- Fixed mast of a robot's lift. Datum: the lift screw's axis and the face of the column foot that the mast stands on; y is forward.
- Foot: two 4 mm dowels, 5 mm high, at (±70, −2). M5 screws come up at (±70, 26), (±70, −30), (±30, 43) and (±30, −47).
- Two guide rails, 15 mm wide and 490 mm long, at x = ±55 with their backs at y = 47. M4 screws every 60 mm from z = 35. They must be parallel and square to the foot.
- Adjustable rollers run on its sides at x = ±75 and its back at y = −52, each within 1 mm.
- Two M8 × 1 switches look forward at x = 25, z = 151 and 439.
- Inside, the foot's boss, 66 mm square about the axis, stands 21 mm high, and above it a 48 mm tube moves along the axis. Outside, a moving cover leaves 158 mm between its walls.
- Load: 122 N m tilting forward.
- Five a year.

Rollers on three sides and a screw inside call for a hollow rectangle, so I use a 150 × 100 mm extrusion in 6063-T6, sawn to the rails' 490 mm. The tilting moment hardly stresses it: 122 N m on 139 cm³ is under 1 MPa. The 10 mm wall is there for the threads. It leaves 9 mm for the threads of the rails' M4 screws, and takes the foot's M5 screws and dowels in its end.

An extrusion isn't straight enough to guide a lift. The rails therefore lie on seats milled 1 mm into the front, against shoulders at x = ±47.5. The lower end is milled in the same set-up, so rails and foot come out square to each other whatever the extrusion's tolerance. The switches screw straight into the front wall. The 130 × 80 mm inside leaves the moving tube ample room, and clears the foot's boss by 5 mm at the front, where it is closest.

The model, in CadQuery:

```python
"""Inner column tube. The mast. The rails' seats, their shoulders and the end that it stands on are milled in one set-up, so the extrusion's tolerance doesn't reach the guide.
Here z counts from the floor: the face of the foot that the mast stands on, the brief's zero, is at z = 460."""

import cadquery as cq


def corners(x, y):
    return [(-x, -y), (x, -y), (x, y), (-x, y)]


PLAY = 0.04
PIN_D = 4
PIN_DEEP = 7
INNER_TUBE = (150, 100, 5)
INNER_WALL = 10
INNER_Y = -2
INNER_Z = (460, 950)
STROKE = 250
TUBE_BOLTS, TUBE_PINS = ([(x, y + INNER_Y) for x, y in points] for points in (corners(70, 28) + corners(30, 45), [(-70, 0), (70, 0)]))  # in the inner tube's end
TRACK = 15
TRACK_X = 55
TRACK_SEAT = 47
TRACK_SCREWS = range(495, 950, 60)
FLAG_X = 25
FLAG_Z = 630
FLAG = (16, 30, 12)
SWITCH_D = 8
SWITCH_Z = (FLAG_Z - (FLAG[1] + SWITCH_D) / 2, FLAG_Z + STROKE + (FLAG[1] + SWITCH_D) / 2)


def both(half):
    return -half, half


INNER_FRONT = INNER_Y + INNER_TUBE[1] / 2

half = INNER_TUBE[0] / 2
length = INNER_Z[1] - INNER_Z[0]
shoulder = TRACK_X - TRACK / 2
end = cq.Workplane("XY", origin=(0, 0, INNER_Z[0]))
seat = cq.Workplane("XZ", origin=(0, TRACK_SEAT, 0))
front = cq.Workplane("XZ", origin=(0, INNER_FRONT, 0))

tube = (
    cq.Workplane("XY", origin=(0, INNER_Y, INNER_Z[0]))
    .rect(INNER_TUBE[0], INNER_TUBE[1])
    .extrude(length)
    .edges("|Z")
    .fillet(INNER_TUBE[2])
    .copyWorkplane(end)
    .pushPoints([(0, INNER_Y)])
    .rect(INNER_TUBE[0] - 2 * INNER_WALL, INNER_TUBE[1] - 2 * INNER_WALL)
    .cutBlind(length)
    .copyWorkplane(end)
    .pushPoints([(x, (TRACK_SEAT + INNER_FRONT) / 2) for x in both((shoulder + half) / 2)])
    .rect(half - shoulder, INNER_FRONT - TRACK_SEAT)
    .cutBlind(length)
    .copyWorkplane(seat)
    .pushPoints([(x, z) for x in both(TRACK_X) for z in TRACK_SCREWS])
    .circle(4 / 2)
    .cutBlind(INNER_WALL)
    .copyWorkplane(front)
    .pushPoints([(FLAG_X, z) for z in SWITCH_Z])
    .circle(SWITCH_D / 2)
    .cutBlind(INNER_WALL)
    .copyWorkplane(end)
    .pushPoints(TUBE_BOLTS)
    .circle(5 / 2)
    .cutBlind(16)
    .copyWorkplane(end)
    .pushPoints(TUBE_PINS)
    .circle((PIN_D + PLAY) / 2)
    .cutBlind(PIN_DEEP)
)

result = tube
```
